The bell is the spinning top of a drone motor. It joins a steel magnet ring to the shaft and gives the propeller its seat. Heights are from the motor's mounting face. The ring is 27.77 mm outside and reaches from 6.3 to 13.4 mm; its magnets' inner faces are at 11.7 mm radius. The still windings end at 13.9 mm, within a radius of 10.5 mm. The shaft is 5.025 mm where the bell sits, above a 6.8 mm collar whose top is at 14.3 mm. A nut on the shaft clamps the propeller down on the bell. Torque peaks at 0.2 N m at 30,000 rpm. The rotor is balanced by adding putty, and the windings need cooling air. 8,000 are wanted a year.

At 30,000 rpm everything must run true, so the bell is turned from 7075-T6, then milled for its windows and anodised.

The skirt is a sleeve only 0.35 mm thick, bored to 27.8 mm and bonded over the steel ring's full height; the ring gives it its stiffness. A step at 13.4 mm sets the ring's height, and the recess above it takes the putty. The ceiling at 14.3 mm clears the windings by 0.4 mm and rests on the shaft's collar.

Six windows let air through. The spokes between them are 3.5 mm wide and 1.9 mm thick. Even if each bent under its full share of the torque, 33 N mm, the stress would be 33 / (1.9 x 3.5² / 6) = 9 MPa.

The hub is a 0.025 mm press on the shaft. Six teeth 0.3 mm high on its top bite into the propeller, so the torque needn't pass through that press fit.

CAD program (build123d, mm):

```python
"""Motor bell."""

from build123d import *

BELL_D, BELL_Z, BELL_TOP = 28.5, 6.3, 16.8
BELL_BORE = 27.8  # the skirt is a sleeve, bonded over its whole length to the flux ring, which carries it
RING_TOP = 13.4
CEILING_BORE, CEILING_Z = 24, 14.3  # this recess above the magnets takes the balancing putty
SPOKE_TOP, RIM_BORE, HUB_D, HUB_TOP = 16.2, 25.5, 9, 17.3
GRIP_BORE, GRIP_H, GRIP_GAP = 7, 0.3, 1  # the ring of teeth that bites into the propeller's hub
SPOKES, SPOKE_W, VENT_IN, VENT_OUT, VENT_R = 6, 3.5, 5.8, 11.6, 1.1
SHAFT_D = 5
LEAD_IN = 0.3
UP = (Align.CENTER, Align.CENTER, Align.MIN)


def section(points):
    """Half the section of a round piece, as (radius, z), to revolve about z."""
    return Plane.XZ * Face(Wire.make_polygon(points))


def bell_vents():
    with BuildSketch() as vents:
        Circle(VENT_OUT)
        Circle(VENT_IN, mode=Mode.SUBTRACT)
        with PolarLocations(VENT_OUT / 2, SPOKES):
            Rectangle(VENT_OUT + 2, SPOKE_W, mode=Mode.SUBTRACT)
        fillet(vents.vertices(), VENT_R)
    return vents.sketch


rim, hole, grip, c = BELL_D / 2, SHAFT_D / 2, HUB_TOP + GRIP_H, LEAD_IN
with BuildPart() as bell:
    revolve(section([(BELL_BORE / 2, BELL_Z), (rim, BELL_Z), (rim, BELL_TOP - 0.5), (rim - 0.5, BELL_TOP), (RIM_BORE / 2, BELL_TOP), (RIM_BORE / 2, SPOKE_TOP), (HUB_D / 2, SPOKE_TOP),
                     (HUB_D / 2, grip), (GRIP_BORE / 2, grip), (GRIP_BORE / 2, HUB_TOP), (hole, HUB_TOP), (hole, CEILING_Z + c), (hole + c, CEILING_Z), (CEILING_BORE / 2, CEILING_Z),
                     (CEILING_BORE / 2, RING_TOP), (BELL_BORE / 2, RING_TOP)]), Axis.Z)
    extrude(bell_vents(), HUB_TOP, mode=Mode.SUBTRACT)
    with Locations((0, 0, HUB_TOP)), PolarLocations(HUB_D / 2, SPOKES):
        Box(HUB_D - SHAFT_D, GRIP_GAP, GRIP_H, align=UP, mode=Mode.SUBTRACT)

result = bell.part
```
